At the end of a linear motor's coil, this housing covers the power receptacle's soldered wires and holds the polarity sensor; we need 500 a year. Measured from the track seat, centred under the coil's end face, it meets a steel plate with M4 threads at height 75 mm, 0 and ±15 mm across, and a resin spigot 3 mm long, from −21.8 to 24.8 mm across and 20.2 to 32 mm high. The MIL-DTL-5015 shell 22 receptacle, at height 41 mm, reaches 22 mm inward, and the sensor case, 24 × 44 × 7 mm with M3 screws 50 mm apart and a tongue 5 mm behind its rim, 10 mm down on the coil side, stands upright 21.25 mm ahead of the coil at height 46 mm, its rim at −31 mm. The table lies at 83 mm, oil mist must stay out, and the housing earths the receptacle.

An earth path and fine threads call for metal, and 500 a year don't pay for a casting die. The block is milled from 6061-T6 from three sides and anodised black, with threads and contact faces masked.

It is 35 mm long and reaches from 11 to 81 mm high, 2 mm below the table. The terminal room is 47 × 48 mm and 30 mm deep, with 6.5 mm corners for a long cutter. It fits the spigot with 0.2 mm of play. The 5 mm front wall takes the receptacle's M3 threads and an O-ring groove 1.2 mm deep, which squeezes a 1.5 mm cord by a fifth. These threads run through into the room outside the O-ring, so their screws go in with sealing threadlocker to keep the oil mist out. A groove round the room's mouth takes sealant, so the metal faces still touch.

The M4 holes are counterbored 15 mm deep, so 30 mm screws engage the plate by 10 mm. The sensor's side is 6 mm wider: its 5 mm recess leaves 9 mm of wall for M3 threads and the tongue's pocket.

The model, in FreeCAD:

```python
"""End block. Origin: on the track seat under the plate's connector end."""

import math
import FreeCAD as App
import Part
from FreeCAD import Vector

PITCH = {3: 0.5, 4: 0.7, 5: 0.8, 8: 1.25, 10: 1.5}
TAP_DRILL = {3: 2.5, 4: 3.3, 5: 4.2, 8: 6.8, 10: 8.5}
CLEARANCE = {3: 3.4, 4: 4.5, 5: 5.5, 8: 9}
DRILL_POINT = 140
TAP_LEAD, DRILL_AHEAD = 3, 3  # pitches: a blind hole is tapped so far past its full thread, and drilled so far past the tap
MOUTH = 0.4  # countersink of each blind thread
LEAD_IN = 0.3
BLOCK_L = 35
BLOCK_NEAR, BLOCK_FAR = -36, 30
BLOCK_BOTTOM, BLOCK_TOP = 11, 81
BLOCK_R, BLOCK_CHAMFER = 1, 0.5
BLOCK_WALL = 5
ROOM_NEAR, ROOM_FAR, ROOM_BOTTOM, ROOM_TOP, ROOM_R = -22, 25, 20, 68, 6.5
BLOCK_SCREW = 4
BLOCK_SCREW_YS, BLOCK_SCREW_Z = (-15, 0, 15), 75
BLOCK_BORE, BLOCK_BORE_DEPTH = 8, 15
GROOVE_W, GROOVE_DEPTH = 2.2, 1.2  # for the sealant and for the O-ring, so that the metal faces still touch
SEAL_LAND = 1.4  # between the terminal room and its sealant
RECESS_DEPTH, RECESS_PLAY = 5, 0.2
KEY_POCKET_W, KEY_POCKET_H, KEY_POCKET_R, KEY_POCKET_DEPTH = 7, 14, 3.2, 5.5  # under the recess's floor
SOCKET_Z = 41
SOCKET_HOLES = 31.8
SOCKET_CUTOUT = 32.4
SOCKET_SCREW = 3
ORING_BORE = 35
SENSOR_X, SENSOR_Z = -21.25, 46  # from the plate's end; puts the latches on the zeros of the back EMF
CASE_W = 24
CASE_H = 44
CASE_R = 3
EAR_PITCH, EAR_R, EAR_FILLET = 50, 4, 1.5
SENSOR_SCREW = 3
SENSOR_SCREW_HOLE = (SENSOR_SCREW, 5.5)
KEY_Y = -10

X = Vector(1, 0, 0)
seat = App.Placement(Vector(0, 0, 0), App.Rotation(Vector(1, 1, 1), 120))  # x along Y, y along Z, z along X
side = App.Placement(Vector(SENSOR_X, BLOCK_NEAR, SENSOR_Z), App.Rotation(X, 90))  # z out of the block's near side


def tapped(size, full):
    """A blind thread that is full to the depth given: its size, the depth of the tap's tip, and the drilled depth."""
    return size, full + TAP_LEAD * PITCH[size], full + (TAP_LEAD + DRILL_AHEAD) * PITCH[size]


def blind_hole(size, depth, drilled):
    """The room of a countersunk blind thread, from z = 0 down."""
    r, core = size / 2, TAP_DRILL[size] / 2
    point = core / math.tan(math.radians(DRILL_POINT / 2))
    profile = [(0, 0), (0, -drilled - point), (core, -drilled), (core, -depth), (r, -depth), (r, -MOUTH), (r + MOUTH, 0), (0, 0)]
    face = Part.Face(Part.makePolygon([Vector(x, 0, z) for x, z in profile]))
    return face.revolve(Vector(0, 0, 0), Vector(0, 0, 1), 360)


def rounded_box(x, y, width, height, r, depth):
    """A box with its low corner at x, y and its upright edges rounded, from z = 0 down."""
    box = Part.makeBox(width, height, depth, Vector(x, y, -depth))
    return box.makeFillet(r, [e for e in box.Edges if abs(e.CenterOfMass.z + depth / 2) < 0.01])


def make_room(depth, grown=0):
    """The end block's terminal room, from the plate's end into the block."""
    room = rounded_box(ROOM_NEAR - grown, ROOM_BOTTOM - grown,
                       ROOM_FAR - ROOM_NEAR + 2 * grown, ROOM_TOP - ROOM_BOTTOM + 2 * grown, ROOM_R + grown, depth)
    return room.transformed(seat.toMatrix())


def make_case(depth, play=0):
    """The sensor case with its two ears, from z = 0 down."""
    w, h = CASE_W / 2 + play, CASE_H / 2 + play
    r, c = EAR_R + play, EAR_PITCH / 2
    slot = Part.Wire([
        Part.Arc(Vector(r, c, 0), Vector(0, c + r, 0), Vector(-r, c, 0)).toShape(),
        Part.LineSegment(Vector(-r, c, 0), Vector(-r, -c, 0)).toShape(),
        Part.Arc(Vector(-r, -c, 0), Vector(0, -c - r, 0), Vector(r, -c, 0)).toShape(),
        Part.LineSegment(Vector(r, -c, 0), Vector(r, c, 0)).toShape(),
    ])
    ears = Part.Face(slot).extrude(Vector(0, 0, -depth))
    case = rounded_box(-w, -h, 2 * w, 2 * h, CASE_R + play, depth).fuse(ears).removeSplitter()
    corners = [e for e in case.Edges
               if abs(abs(e.CenterOfMass.x) - r) + abs(abs(e.CenterOfMass.y) - h) < 0.01]
    return case.makeFillet(EAR_FILLET - play, corners)


def make_block_seal():
    """A bead that fills the groove round the terminal room, and bonds the block to the plate and the resin body."""
    return make_room(GROOVE_DEPTH, SEAL_LAND + GROOVE_W).cut(make_room(GROOVE_DEPTH, SEAL_LAND))


block = rounded_box(BLOCK_NEAR, BLOCK_BOTTOM, BLOCK_FAR - BLOCK_NEAR, BLOCK_TOP - BLOCK_BOTTOM, BLOCK_R, BLOCK_L)
block = block.transformed(seat.toMatrix())
block = block.makeChamfer(BLOCK_CHAMFER, [e for e in block.Edges if abs(e.CenterOfMass.x + BLOCK_L) < 0.01])

block = block.cut(make_room(BLOCK_L - BLOCK_WALL))
room_mouth = [e for e in block.Edges
              if abs(e.CenterOfMass.x) < 0.01
              and ROOM_NEAR - 1 < e.CenterOfMass.y < ROOM_FAR + 1
              and ROOM_BOTTOM - 1 < e.CenterOfMass.z < ROOM_TOP + 1]
block = block.makeChamfer(BLOCK_CHAMFER, room_mouth)
block = block.cut(make_block_seal())

# MIL-DTL-5015 shell 22 panel cut-out
socket = Vector(-BLOCK_L, 0, SOCKET_Z)
block = block.cut(Part.makeCylinder(SOCKET_CUTOUT / 2, BLOCK_WALL, socket, X))
block = block.cut(Part.makeCone(SOCKET_CUTOUT / 2 + LEAD_IN, SOCKET_CUTOUT / 2, LEAD_IN, socket, X))
for y in (-SOCKET_HOLES / 2, SOCKET_HOLES / 2):
    for z in (-SOCKET_HOLES / 2, SOCKET_HOLES / 2):
        block = block.cut(Part.makeCylinder(SOCKET_SCREW / 2, BLOCK_WALL, socket + Vector(0, y, z), X))

# groove for the O-ring
oring_groove = Part.makeCylinder(ORING_BORE / 2 + GROOVE_W, GROOVE_DEPTH, socket, X)
oring_groove = oring_groove.cut(Part.makeCylinder(ORING_BORE / 2, GROOVE_DEPTH, socket, X))
block = block.cut(oring_groove)

for y in BLOCK_SCREW_YS:
    head = Vector(-BLOCK_L, y, BLOCK_SCREW_Z)
    block = block.cut(Part.makeCylinder(CLEARANCE[BLOCK_SCREW] / 2, BLOCK_L, head, X))
    block = block.cut(Part.makeCylinder(BLOCK_BORE / 2, BLOCK_BORE_DEPTH, head, X))

block = block.cut(make_case(RECESS_DEPTH, RECESS_PLAY).transformed(side.toMatrix()))
recess_mouth = [e for e in block.Edges
                if abs(e.CenterOfMass.y - BLOCK_NEAR) < 0.01
                and abs(e.CenterOfMass.x - SENSOR_X) < CASE_W / 2 + 0.5
                and abs(e.CenterOfMass.z - SENSOR_Z) < EAR_PITCH / 2 + EAR_R + 1]
block = block.makeChamfer(LEAD_IN, recess_mouth)

# pocket for the sensor's key
pocket = rounded_box(CASE_W / 2 + RECESS_PLAY - KEY_POCKET_W, KEY_Y - KEY_POCKET_H / 2,
                     KEY_POCKET_W, KEY_POCKET_H, KEY_POCKET_R, KEY_POCKET_DEPTH)
pocket.translate(Vector(0, 0, -RECESS_DEPTH))
block = block.cut(pocket.transformed(side.toMatrix()))

sensor_hole = blind_hole(*tapped(*SENSOR_SCREW_HOLE))
for y in (-EAR_PITCH / 2, EAR_PITCH / 2):
    block = block.cut(sensor_hole.translated(Vector(0, y, -RECESS_DEPTH)).transformed(side.toMatrix()))

result = block.removeSplitter()
Part.show(result)
```
